This is the roof cloth of a garden swing's canopy, stretched between two arched end frames of 22 mm tube whose centre lines stand 2,164 mm apart, with nothing to support it in between. Each arch has a crown of 1,200 mm radius, falls at 10 degrees to front and rear, turns down through corners of 110 mm radius into uprights 1,138 mm apart and ends 249 mm below its crown, all on the tube's centre line; a rail outside each arch brings the width over the frames to 2,207 mm, and end panels will be sewn to the cloth's two side edges. Four loops of 0.5 mm cloth will be sewn under its slopes, one at each arch at front and rear; they pass between tube and roof, close round the arch with hook-and-loop tape and hold the roof taut. It has to shade, shed rain and bear light wind for several summers, at 20,000 a year.

With no tubes between the arches, the roof has to be one piece that can be pulled taut. It is a single band of 0.5 mm polyester cloth, which is light, takes tension and dries quickly.

The band is 2,216 mm wide. Its edges stand 4.5 mm beyond the rails on each side, so the end panels hang clear of them.

Along the arch the finished cloth measures about 1,446 mm. It follows crown, slopes and corners, then hangs down at front and rear as valances that end 6 mm above the tube ends. The roof bends in one direction only, so the blank is a plain rectangle, cut flat without darts.

Only the valance edges are hemmed, with 12 mm turned over, which makes the blank about 1,475 mm long. The side edges need no hem, because the seam of the end panels binds them.

The model, in OpenSCAD:

```openscad
// Canopy top. Y is the height, from a point 104 mm below the crown of the arch's centre line; Z runs across the swing, from arch to arch.

$fn = 96;  // each arc of a path gets half as many facets, whatever its angle

CLOTH = 0.5;
CANOPY_W = 2216;
CANOPY_D = 1162;
ARCH = [22, 1.2];
ARCH_TOP = 104;
CORNER_R = 110;
CROWN_R = 1200;
ROOF_ANGLE = 10;
VALANCE = -138;
HEM = 12;
ARCH_Y = CANOPY_D / 2 - 2 * CLOTH - ARCH[0] / 2;
ROOF = (ARCH_Y - CORNER_R - (CROWN_R - CORNER_R) * sin(ROOF_ANGLE)) / cos(ROOF_ANGLE);
ROOF_MID = [0, ARCH_TOP - CROWN_R] + polar(CROWN_R, 90 - ROOF_ANGLE) + polar(ROOF / 2, -ROOF_ANGLE);
EAVES = ROOF_MID.y - ROOF / 2 * sin(ROOF_ANGLE) - CORNER_R * cos(ROOF_ANGLE);
HEM_STEPS = [[180, 1.5 * CLOTH], HEM];

function polar(length, angle) = length * [cos(angle), sin(angle)];

function reverse(list) = [for (i = [len(list) - 1 : -1 : 0]) list[i]];

// The arch's centre line, or a line that lies further out by grow.
function arch_path(grow, end) =
    let (corner = [ROOF_ANGLE - 90, CORNER_R + grow])
    [
        [-ARCH_Y - grow, end],
        90,
        [EAVES - end, corner, ROOF, [-2 * ROOF_ANGLE, CROWN_R + grow], ROOF, corner, EAVES - end]
    ];

ROOF_GROW = ARCH[0] / 2 + 1.5 * CLOTH;
ROOF_PATH = [
    [-ARCH_Y - ROOF_GROW - 3 * CLOTH, VALANCE + HEM],
    -90,
    concat(reverse(HEM_STEPS), arch_path(ROOF_GROW, VALANCE)[2], HEM_STEPS)
];

// The points of a path, moved to its left by so much.
function trace(path, left = 0) =
    follow(path[0] + polar(left, path[1] + 90), path[1], path[2], left);

// The points from step i on. A step is a length, or an arc's [angle, radius].
function follow(at, heading, steps, left, i = 0) =
    i == len(steps) ? [at] :
    is_list(steps[i]) ?
        let (
            angle = steps[i][0],
            side = sign(angle),
            radius = steps[i][1] - left * side,
            center = at + polar(radius, heading + 90 * side),
            facets = $fn / 2,
            arc = [for (j = [0 : facets - 1]) center + polar(radius, heading - 90 * side + angle * j / facets)],
            end = center + polar(radius, heading - 90 * side + angle)
        )
        concat(arc, follow(end, heading + angle, steps, left, i + 1)) :
    concat([at], follow(at + polar(steps[i], heading), heading, steps, left, i + 1));

module outline() {
    polygon(concat(trace(ROOF_PATH, CLOTH / 2), reverse(trace(ROOF_PATH, -CLOTH / 2))));
}

linear_extrude(height = CANOPY_W, center = true)
    outline();
```
